- Link of a parallelogram that sets a robot arm's forearm angle: it joins a servo's crank to the forearm.
- Pins: 120 mm apart, parallel. Each is a brass bush 5.44 mm across and 3.4 mm long, with an 8 mm flange, 1 mm thick, on the outer side.
- Sideways room: from the crank's face to a fixed cheek there are 6 mm. The servo's case stands 1 mm out of this cheek, and two of its nuts 2.4 mm.
- With the arm fully forward and the elbow fully open, the line between the pins passes 18.5 mm from the shoulder axis, on which the crank turns. One of those two nuts, 6.4 mm over its corners, stands on the same side, 10.2 mm from the axis toward that line.
- Fully folded, the line between the pins passes 10.2 mm from the elbow axis, where a nut stands, 6.4 mm over its corners.
- Force: up to 90 N, push or pull, when the servo stalls in that position.
- The pins rock slowly, without oil.
- Yearly need: 500.

Buckling decides the section. Over 120 mm, PVC of 10 × 4 mm holds π² × 3000 × 53 / 120² = 110 N against the 90 N asked. At 3 mm thick it would hold only 46 N. More width would help too, but the nuts limit it. Half of 10 mm leaves 2 mm of air at the elbow when the arm is folded, but at full reach only 18.5 − 5 − 10.2 − 3.2 = 0.1 mm at the servo's nut, which the rod overlaps sideways. One degree too far at the elbow takes 0.6 mm, so the rod as drawn can strike this nut. The elbow's travel must end 2° sooner, which leaves 1.2 mm.

The bushes are only 3.4 mm long, so both ends are faced down from 4 to 3 mm, over a 12 mm circle. This leaves 0.4 mm of end play and lets the flanges sit partly within the rod's thickness.

The eyes are reamed to 5.5 mm, 0.06 mm over the bushes. Each has 2.25 mm of material on either side, and 90 N over 2 × 2.25 × 3 mm² is 6.7 MPa.

It is milled from sheet with round ends. Facing both eyes from the same side saves a clamping.

The model, in build123d:

```python
"""Rod."""

from build123d import *

ARM_L = 120  # shoulder to elbow
ROD_W = 10
ROD_T = 4
ROD_EYE_T = 3
ROD_EYE_D = 5.5
ROD_SPOT_D = 12

with BuildPart() as rod:
    with BuildSketch():
        with Locations((ARM_L / 2, 0)):
            SlotCenterToCenter(ARM_L, ROD_W)
    extrude(amount=ROD_T)
    with Locations((0, 0, ROD_T), (ARM_L, 0, ROD_T)):
        CounterBoreHole(ROD_EYE_D / 2, ROD_SPOT_D / 2, ROD_T - ROD_EYE_T)  # faced down for the bushes' flanges

result = rod.part
```
